Front end of a 20 kg servo motor. It fixes the motor to a machine and carries the front bearing. Depths run rearward from the mounting face.
- Machine: 140 mm square face, pilot bore 130 H7 and 5 deep, four M10 screws on a 165 circle at 45°.
- Motor body: starts at 18, with a 126 bore for a register up to 10 long, sealed by an O-ring of 2 mm cord. The bore's mouth is widened to 127.8 over its first 2.5 mm, to lead the ring in. Eight M5 threads lie at radius 67.5, at 30° and 60° in each quarter; their screws come from the front.
- Bearing: 72 outside, from 14 to 31. Its outer ring must slide; a spring fills the 3 mm ahead of it.
- Shaft seal: 47 outside, from 1 to 8, on a 35 shaft that runs on through the bearing.
- Winding: its potting starts at 34.
- Loads: 79.7 Nm about the axis, and 1,940 N across the bearing.
- Water jets from outside.
- 3,000 a year.

The part combines a plate, a spigot, a bearing hub and many holes, so at 3,000 a year I die-cast it in A380. Only the fits and joint faces are turned, from 0.5 mm of stock.

The spigot is 4 mm high, which clears the 5 mm pilot bore. The M5 heads are 5 mm high and sit in seats 6 mm deep, so they end 1 mm below the mounting face. Those seats reach in to radius 62.5 and therefore notch the 65 mm radius spigot.

The bearing seat is 72.02 mm, so the ring can slide. Its hub has a 5 mm wall; 1,940 N over 72 x 17 mm is only 1.6 MPa. Pockets from both faces keep most of the casting's walls near 4 mm, and a rib runs out to each of the eight screws. The middle of each side stays 8 mm thick, so pores are likelier there. The register's groove leaves 1.6 mm for the 2 mm cord, a squeeze of a fifth.

The model, in CadQuery:

```python
"""Front flange."""

import math
import cadquery as cq

STOCK = 0.5  # on the machined faces of the die castings
CORE_DRAFT = 3
LEAD_IN = 0.5
CLEAR = {3: 3.4, 4: 4.5, 5: 5.5}
FRAME = 140
FLANGE_T = 18
FLANGE_CORNER = 12
SPIGOT_D, SPIGOT_H = 130, 4
MOUNT_PCD, MOUNT_D = 165, 11
TIE_R = 67.5
FRONT_TIES = [quarter + a for quarter in range(0, 360, 90) for a in (30, 60)]
TIE_BORE_D, TIE_SEAT_AT = 10, 6
SEAL_D, SEAL_W, SEAL_AT = 47, 7, 1
LIP_D = 40
SPRING_AT = 11
FRONT_HUB_R, FRONT_HUB_END_AT = 41, 33
POCKET_INNER_R, POCKET_OUTER_R, POCKET_STEP_AT, POCKET_FLOOR_AT, RIB_T = 28.5, 62, 6.5, 14.5, 3.5
CORNER_POCKET_R, CORNER_POCKET_W, CORNER_POCKET_ARC = 12.7, 7.5, 128
RIM_POCKET, RIM_PIN, RIM_POCKET_FLOOR_AT = [(65.7, 12, 4), (63.9, 23.3, 6.5)], (65, 37.5, 4.4), 8
REGISTER_D, REGISTER_L, REGISTER_PLAY, REGISTER_INNER_R = 126, 9, 0.04, 57.5
GROOVE_D, GROOVE_W, GROOVE_FROM = 122.8, 2.65, 3
FRONT_BEARING = (35, 72, 17)
BEARING_FLOAT = 0.02


def polar(radius, angle):
    return radius * math.cos(math.radians(angle)), radius * math.sin(math.radians(angle))


def outline(points, workplane):
    """A closed wire through corners (x, y) or (x, y, radius)."""
    for i, (x, y, *radius) in enumerate(points):
        go = workplane.lineTo if i else workplane.moveTo
        if not radius:
            workplane = go(x, y)
            continue
        r, corner = radius[0], cq.Vector(x, y)
        back = (cq.Vector(*points[i - 1][:2]) - corner).normalized()
        ahead = (cq.Vector(*points[(i + 1) % len(points)][:2]) - corner).normalized()
        half = back.getAngle(ahead) / 2
        start = corner + back * (r / math.tan(half))
        middle = corner + (back + ahead).normalized() * (r / math.sin(half) - r)
        end = corner + ahead * (r / math.tan(half))
        workplane = go(start.x, start.y).threePointArc((middle.x, middle.y), (end.x, end.y))
    return workplane.close()


def turned(*points):
    """A solid of (radius, z) corners, revolved about z."""
    return outline(points, cq.Workplane("XZ")).revolve(360, (0, 0, 0), (0, 1, 0))


def at_each(points, z, tool):
    """Copies of a solid, standing on height z at the points."""
    return cq.Workplane(obj=cq.Compound.makeCompound([tool.moved(cq.Location(cq.Vector(x, y, z))) for x, y in points]))


MOUNT_HOLES = [polar(MOUNT_PCD / 2, a) for a in range(45, 360, 90)]
FRONT_TIE_HOLES = [polar(TIE_R, a) for a in FRONT_TIES]


def register_stock(face, way):
    """The register as cast, standing on the cast face toward way."""
    outer, inner = REGISTER_D / 2 + STOCK, REGISTER_INNER_R
    points = [(inner - 2, -1), (outer + 1.2, -1), (outer + 1.2, 0), (outer + 0.2, 0, 0.6), (outer, REGISTER_L), (inner + 0.3, REGISTER_L), (inner, 0, 1), (inner - 2, 0)]
    return turned(*[(p[0], face + way * p[1], *p[2:]) for p in points])


def register_cut(face, way):
    """What the lathe takes off the joint face and register, with the O-ring's groove."""
    r, end = (REGISTER_D - REGISTER_PLAY) / 2, REGISTER_L
    points = [(FRAME, 0), (r, 0), (r, GROOVE_FROM), (GROOVE_D / 2, GROOVE_FROM), (GROOVE_D / 2, GROOVE_FROM + GROOVE_W), (r, GROOVE_FROM + GROOVE_W),
              (r, end - LEAD_IN), (r - LEAD_IN, end), (REGISTER_INNER_R - 3, end), (REGISTER_INNER_R - 3, end + 2), (FRAME, end + 2)]
    return turned(*[(x, face + way * z) for x, z in points])


def rim_pockets():
    """A teardrop and a round pocket beside each of two M5 screws, under the motor body's end."""
    (x0, y0, small), (x1, y1, large), (x2, y2, pin) = *RIM_POCKET, RIM_PIN
    rear = FLANGE_T + STOCK
    depth = RIM_POCKET_FLOOR_AT - rear
    pockets = cq.Workplane("XY", origin=(0, 0, rear)).pushPoints([(x2, y2), (x2, -y2)]).circle(pin / 2).extrude(depth, taper=2.5)
    for way in (1, -1):
        teardrop = outline([(x0 - small / 2, way * (y0 - small / 2), small / 2 - 0.3), (x0 + small / 2, way * (y0 - small / 2), small / 2 - 0.3),
                            (x1 + large / 2, way * (y1 + large / 2), large / 2 - 0.3), (x1 - large / 2, way * (y1 + large / 2), large / 2 - 0.8)],
                           cq.Workplane("XY", origin=(0, 0, rear)))
        pockets = pockets.union(teardrop.extrude(depth, taper=2.5))
    return pockets.faces("<Z").edges().fillet(0.8)


def spigot_pockets(front):
    """Pockets in the spigot, with a rib to each screw."""
    pockets = turned((POCKET_INNER_R, front), (POCKET_OUTER_R, front), (POCKET_OUTER_R - 0.8, POCKET_FLOOR_AT, 1.5), (FRONT_HUB_R - 0.5, POCKET_FLOOR_AT, 1.5),
                     (FRONT_HUB_R - 1, POCKET_STEP_AT, 3), (POCKET_INNER_R + 0.6, POCKET_STEP_AT, 1.5))
    tip = (RIB_T - 0.5) / 2
    root = tip + (POCKET_FLOOR_AT - front) * math.tan(math.radians(2))
    rib = (
        cq.Workplane("YZ", origin=(POCKET_INNER_R - 2, 0, 0))
        .polyline([(-tip, front), (tip, front), (root, POCKET_FLOOR_AT), (-root, POCKET_FLOOR_AT)])
        .close()
        .extrude(POCKET_OUTER_R - POCKET_INNER_R + 4)
    )
    for angle in FRONT_TIES:
        pockets = pockets.cut(rib.rotate((0, 0, 0), (0, 0, 1), angle))
    # The fillets run on from the floor, up the walls along each rib
    pockets = pockets.faces(">Z").edges("%LINE").fillet(0.8)
    boss = cq.Solid.makeCone(TIE_BORE_D / 2 + 2.5, TIE_BORE_D / 2 + 3.2, POCKET_FLOOR_AT - front + 1)
    return pockets.cut(at_each(FRONT_TIE_HOLES, front, boss))


def corner_pocket():
    """The curved pocket inside the mounting hole on +x."""
    outer, inner = CORNER_POCKET_R + CORNER_POCKET_W / 2, CORNER_POCKET_R - CORNER_POCKET_W / 2
    start, end = 180 - CORNER_POCKET_ARC / 2, 180 + CORNER_POCKET_ARC / 2
    return (
        cq.Workplane("XY", origin=(MOUNT_PCD / 2, 0, -STOCK))
        .moveTo(*polar(outer, start))
        .threePointArc(polar(outer, 180), polar(outer, end))
        .tangentArcPoint(polar(inner, end), relative=False)
        .threePointArc(polar(inner, 180), polar(inner, start))
        .tangentArcPoint(polar(outer, start), relative=False)
        .close()
        .extrude(POCKET_FLOOR_AT + STOCK, taper=CORE_DRAFT)
        .faces(">Z").edges().fillet(1)
    )


def front_flange_casting():
    rear, front = FLANGE_T + STOCK, -SPIGOT_H - STOCK
    seal, seat, hub_end = SEAL_D / 2 - STOCK, FRONT_BEARING[1] / 2 - STOCK, FRONT_HUB_END_AT + STOCK
    casting = (
        cq.Workplane("XY", origin=(0, 0, rear))
        .placeSketch(cq.Sketch().rect(FRAME, FRAME).vertices().fillet(FLANGE_CORNER))
        .extrude(-rear - STOCK, taper=0.8)  # draft
        .union(turned((0, 0), (SPIGOT_D / 2 + 1.6, 0), (SPIGOT_D / 2 + 1.6, -STOCK), (SPIGOT_D / 2 + 0.65, -STOCK, 0.6), (SPIGOT_D / 2 + 0.4, front), (0, front)))
        .union(register_stock(rear, 1))
        .union(turned((0, rear - 1), (FRONT_HUB_R + 3, rear - 1), (FRONT_HUB_R + 3, rear), (FRONT_HUB_R + 0.6, rear, 1.5), (FRONT_HUB_R, hub_end), (0, hub_end)))
        .cut(turned((0, front), (seal + 0.2, front), (seal - 0.5, SEAL_AT + SEAL_W - STOCK, 1), (LIP_D / 2 - STOCK, SEAL_AT + SEAL_W - STOCK), (LIP_D / 2 - 0.8, SPRING_AT + STOCK),
                    (seat - 0.6, SPRING_AT + STOCK, 1), (seat + 0.2, hub_end), (0, hub_end)))
        .cut(spigot_pockets(front))
    )
    # Pockets round the mounting holes and in the rim
    corner, rim = corner_pocket(), rim_pockets()
    for quarter in range(0, 360, 90):
        casting = casting.cut(corner.rotate((0, 0, 0), (0, 0, 1), quarter + 45))
        casting = casting.cut(rim.rotate((0, 0, 0), (0, 0, 1), quarter))
    # Cored holes; the seats of the eight screws notch the spigot
    screw_seat = cq.Workplane(obj=cq.Solid.makeCone(TIE_BORE_D / 2 + 0.25, TIE_BORE_D / 2 - 0.25, TIE_SEAT_AT - front)).faces(">Z").edges().fillet(0.5)
    tie_core = cq.Solid.makeCone(CLEAR[5] / 2 - 0.2, CLEAR[5] / 2 - 0.8, rear - TIE_SEAT_AT)
    mount_core = cq.Solid.makeCone(MOUNT_D / 2 - 0.2, MOUNT_D / 2 - 0.95, rear + STOCK)
    return (
        casting
        .cut(at_each(FRONT_TIE_HOLES, front, screw_seat.val()))
        .cut(at_each(FRONT_TIE_HOLES, TIE_SEAT_AT, tie_core))
        .cut(at_each(MOUNT_HOLES, -STOCK, mount_core))
    )


seal, seat, spigot = SEAL_D / 2, (FRONT_BEARING[1] + BEARING_FLOAT) / 2, SPIGOT_D / 2
flange = front_flange_casting().cut(register_cut(FLANGE_T, 1))
# Mounting face, spigot, seal bore and bearing seat
flange = flange.cut(
    turned((FRAME, 0), (spigot, 0), (spigot, LEAD_IN - SPIGOT_H), (spigot - LEAD_IN, -SPIGOT_H), (seal + LEAD_IN, -SPIGOT_H), (seal, LEAD_IN - SPIGOT_H),
           (seal, SEAL_AT + SEAL_W), (LIP_D / 2, SEAL_AT + SEAL_W), (LIP_D / 2, SPRING_AT), (seat, SPRING_AT), (seat, FRONT_HUB_END_AT - 1), (seat + 1, FRONT_HUB_END_AT),
           (FRONT_HUB_R + 2, FRONT_HUB_END_AT), (FRONT_HUB_R + 2, FRONT_HUB_END_AT + 2), (0, FRONT_HUB_END_AT + 2), (0, -SPIGOT_H - 2), (FRAME, -SPIGOT_H - 2))
)
flange = (
    flange.copyWorkplane(cq.Workplane("XY", origin=(0, 0, FRONT_HUB_END_AT)))
    .pushPoints(MOUNT_HOLES)
    .hole(MOUNT_D)
    .pushPoints(FRONT_TIE_HOLES)
    .hole(CLEAR[5])
)

result = flange
```
